Where an actuator's tube leaves its gear housing, one piece must hold the tube, the lead screw's front bearing and the inner end stop. Distances run forward from the housing's shoulder, on which it seats.

- Housing: 41 mm bore for the first 6.5 mm, to be sealed with a 38.5 x 1.5 mm O-ring.
- Threaded clamping ring: 36.2 mm bore, rear face at 10.5 mm, slipped on from the front.
- Bearing: 30 mm outside, from -1 to +8 mm. Its outer ring pushes forward.
- Screw: a 15 mm collar turns at 8 to 11.5 mm.
- Tube: 33 mm outside, M33 x 1 over 9 mm, rear end at 12 mm.
- Drive nut: 25.7 mm across, stops at 12 mm.
- Up to 7,200 N from the bearing, from the nut against the stop, or from the tube pulling forward.
- The front is splashed.
- 5,000 a year.

All the faces here are round and share one axis, so the socket is turned, in free-cutting steel because much of the bar becomes chips. Plating protects the exposed nose. The flange and the 30 mm bearing seat are cut in one chucking, which keeps the screw central in the housing.

The 10.5 mm flange is clamped between shoulder and ring. Its groove, 38.7 mm across the floor, leaves 1.15 mm for the 1.5 mm O-ring, a squeeze of 23%.

Between bearing and tube stands a 4 mm web. At the inner stop the nut presses on one side and the bearing on the other: 7,200 / (π x 25 x 4) = 23 N/mm² in shear. Its 21 mm hole clears the turning collar.

The nose is 36 mm, to pass the ring. At the relief behind the tube's thread it keeps 152 mm², so the tube's pull gives 7,200 / 152 = 47 N/mm².

The part in FreeCAD (millimetres):

```python
"""Tube socket. Holds the front bearing, and the tube in an M33x1 thread; the web between them is the inner stop.
z runs forward, and the housing's shoulder is at z = 11."""

import FreeCAD as App
import Part
from FreeCAD import Vector

BARREL_FRONT = 29
RING_L = 7.5
BEARING_OD = 30
BEARING_W = 9
FRONT_BEARING_AT = 10
OUTER_SHOULDER_D = 25
COLLAR_AT = FRONT_BEARING_AT + BEARING_W
NUT_AT = 23
TUBE_D = 33
SOCKET_END = 37
SOCKET_NOSE_D = 36
SOCKET_CONE_L = 6
TUBE_AT = NUT_AT
TUBE_THREAD_L = 9
SOCKET_AT, SOCKET_D, SOCKET_SEAL_AT, SOCKET_GROOVE_D, SOCKET_GROOVE_W, SOCKET_BORE = 11, 41, 15, 38.7, 2.1, 21
RING_AT = BARREL_FRONT - RING_L


def half(*points):
    """A half section through (diameter, z) points, to be revolved."""
    corners = [Vector(d / 2, 0, z) for d, z in points]
    return Part.Face(Part.makePolygon(corners + corners[:1]))


def band(d0, d1, z0, z1):
    """The half section of a plain ring or groove."""
    return half((d0, z0), (d1, z0), (d1, z1), (d0, z1))


def revolve(section):
    return section.revolve(Vector(0, 0, 0), Vector(0, 0, 1), 360)


SOCKET_NOSE = [(TUBE_D + 0.8, SOCKET_END), (SOCKET_NOSE_D, SOCKET_END - SOCKET_CONE_L), (SOCKET_NOSE_D, RING_AT), (SOCKET_D - 0.65, RING_AT), (SOCKET_D - 0.05, RING_AT - 0.3)]
SOCKET_FLANGE = [(SOCKET_D - 0.65, SOCKET_AT), (SOCKET_D - 0.05, SOCKET_AT + 0.3)]
SOCKET_MOUTH = [(TUBE_D + 0.1, SOCKET_END), (TUBE_D + 0.1, TUBE_AT + TUBE_THREAD_L), (TUBE_D, TUBE_AT + TUBE_THREAD_L), (TUBE_D, TUBE_AT), (SOCKET_BORE, TUBE_AT)]
SOCKET_SEAT = [(BEARING_OD + 1, SOCKET_AT), (BEARING_OD, SOCKET_AT + 0.5), (BEARING_OD, COLLAR_AT), (OUTER_SHOULDER_D, COLLAR_AT), (SOCKET_BORE, COLLAR_AT + 1.5)]
SOCKET_RELIEF = (TUBE_D + 0.2, TUBE_AT, TUBE_AT + 2)
SOCKET_GROOVE = (SOCKET_GROOVE_D, SOCKET_SEAL_AT - SOCKET_GROOVE_W / 2, SOCKET_SEAL_AT + SOCKET_GROOVE_W / 2)

socket = revolve(half(*SOCKET_FLANGE, *reversed(SOCKET_NOSE), *SOCKET_MOUTH, *reversed(SOCKET_SEAT)))
socket = socket.cut(revolve(band(SOCKET_GROOVE[0], SOCKET_D, *SOCKET_GROOVE[1:])))
socket = socket.cut(revolve(band(TUBE_D, *SOCKET_RELIEF)))

result = socket.removeSplitter()
Part.show(result)
```
